As a transformer's core is lowered out of sight into its tank, four upright pins on the 5 mm floor plate catch its feet, and later, under oil, they hold it against a lorry's jolts (2,000 pins are made a year). Guides keep each foot to within 4 mm of its place along the tank; across it they do so only until the web is 170 above the floor, and from there the foot can hang some 12 off before fittings higher up touch the tank's wall. Each foot's 5 mm thick web has a hole of 26 for the pin and comes to rest with its underside 35 above the floor, on rubber that first touches the floor with the web at 40. A jolt of 1 g on 1770 kg gives 17.4 kN, half of it on the four pins, or 2.2 kN each, and beside the pin, from 40 above the floor, the edge of a clamp stands 16 from its axis.

The pin has to find a hole that nobody can see. Its tip is only 3 wide, so it enters the 26 mm hole from up to 11.5 off centre. Along the tank the guides leave 4, so across it the foot may be √(11.5² - 4²) = 10.8 off. But nothing guides it across at this depth, and at 12 off the tip would land on the web. The core hangs from its cover, whose outline is that of the tank's flange, so the crew must keep those two edges within 5 of each other across the tank until the pins have caught.

From there a cone 25 long draws the foot over, until 1 of play is left round a shank of 24. The shank is straight up to 45. The web is therefore on it before the rubber touches down at 40 and begins to resist sliding. The whole pin is 70 high.

In a jolt the web pushes at 37.5 above the floor, which is 29.5 above the 8 mm disc welded round the pin's foot: 2175 x 29.5 = 64 N·m, over 1357 mm³, is 47 MPa. If the play leaves only two pins to carry it, that doubles to 95, still well under the 235 of S235.

The 5 mm floor is weaker, and the disc is there for its sake. At the floor a pin's moment M is 2175 x 37.5 = 82 N·m, and it stresses a wide plate of thickness t by 3M/(πrt²) at a radius r. At the edge of a 4 mm weld round a bare pin, 16 from the axis, that would be 195 MPa with four pins pushing and 389 with two, so the floor would yield, and it holds the oil. Each pin therefore stands in a steel disc 60 across and 8 thick, with pin and disc both welded all round. At the edge of the disc's weld, 34 from the axis, two pins give the floor 183, and beside the pin's own weld they give the disc 152. The disc fits between the foot's flanges, 70 apart. The shank clears the clamp by 4. The pin is turned and parted from bar, the disc is cut from plate with a hole for the pin, and S235 welds to the floor without trouble.

CAD program (CadQuery, mm):

```python
"""Locating pin."""

import cadquery as cq

LOCATOR_D = 24
LOCATOR_L = 70
LOCATOR_TIP_D = 3
LOCATOR_TAPER_L = 25
DISC_D = 60  # the disc welded round the pin's foot, drawn in one with it; it spares the floor
DISC_T = 8

r = LOCATOR_D / 2

result = (
    cq.Workplane("XZ")
    .polyline([(0, 0), (DISC_D / 2, 0), (DISC_D / 2, DISC_T), (r, DISC_T),
               (r, LOCATOR_L - LOCATOR_TAPER_L), (LOCATOR_TIP_D / 2, LOCATOR_L), (0, LOCATOR_L)])
    .close()
    .revolve(360, (0, 0, 0), (0, 1, 0))
)
```
